The strength member of a fibre cable has to be anchored so that a 100 N pull never reaches the glass. Design the post that grips it. It must take rods and wires up to 3 mm, or aramid yarn, and be worked from above with a screwdriver.

Datum is the post's underside, in mm. It stands on a toothed washer 8 across. An M4 screw comes up from below to hold it, and that screw's tip ends at z 8.5. The member arrives horizontally, with its axis between z 8 and 10 depending on the cable, and should run in straight. The lid is 37 above the datum, and there is 8 of free room all round for a spanner.

Dry indoor use; four to a box makes 20,000 a year.

Hexagon bar, 8 mm across flats, gives a spanner its grip while the post is screwed down with its hole in line with the cable. Free-cutting steel suits the sawing, drilling and tapping; zinc plating follows.

One M4 thread runs right through the 16 mm height. The lower screw fixes the post, and a second, from above, pinches the member. The 4 mm cross hole is centred at z 10, so its floor lies 0.5 mm below the lower screw's tip. The member is squeezed between two screw ends and not against a soft drilled wall. Above the lower tip the hole leaves 3.5 mm. A 3 mm rod needs that room, because the lower screw is 10 mm long, give or take 0.29: a 3.5 mm hole at z 9.8 would leave only 2.76 mm above the longest and shut the rod out. The 4 mm hole leaves 3.21 mm there, and its floor still lies 0.21 mm below the tip of the shortest.

At a friction of 0.15 on two faces, 100 N needs 100 / 0.3 = 333 N of pinch, which an M4 screw gives easily. The pull tips the post about the washer's rim and loads the lower screw, with the hole at z 10, with 100 x 10 / 4 = 250 N, or 28 MPa. Yarn is pinched the same way; its grip needs testing.

CAD program (CadQuery, mm):

```python
"""Post. Tapped M4 right through. A spanner holds it with its cross hole on the cable's line while it is screwed down;
the top screw then pinches the strength member on the tip of the screw below."""

import math

import cadquery as cq

POST_AF, POST_H, POST_SINK, POST_HOLE, POST_HOLE_Z = 8, 16, 5, 4, 10  # for rods and wires to 3, over the longest lower screw

post = (
    cq.Workplane("XY")
    .polygon(6, POST_AF / math.cos(math.radians(30)))
    .extrude(POST_H)
    .faces("<Z").workplane()
    .cskHole(4, POST_SINK, 90)
    .faces(">Z").workplane()
    .cskHole(4, POST_SINK, 90)
)
cross_hole = (
    cq.Workplane("XZ", origin=(0, 0, POST_HOLE_Z))
    .circle(POST_HOLE / 2)
    .extrude(POST_AF, both=True)
)

result = post.cut(cross_hole)
```
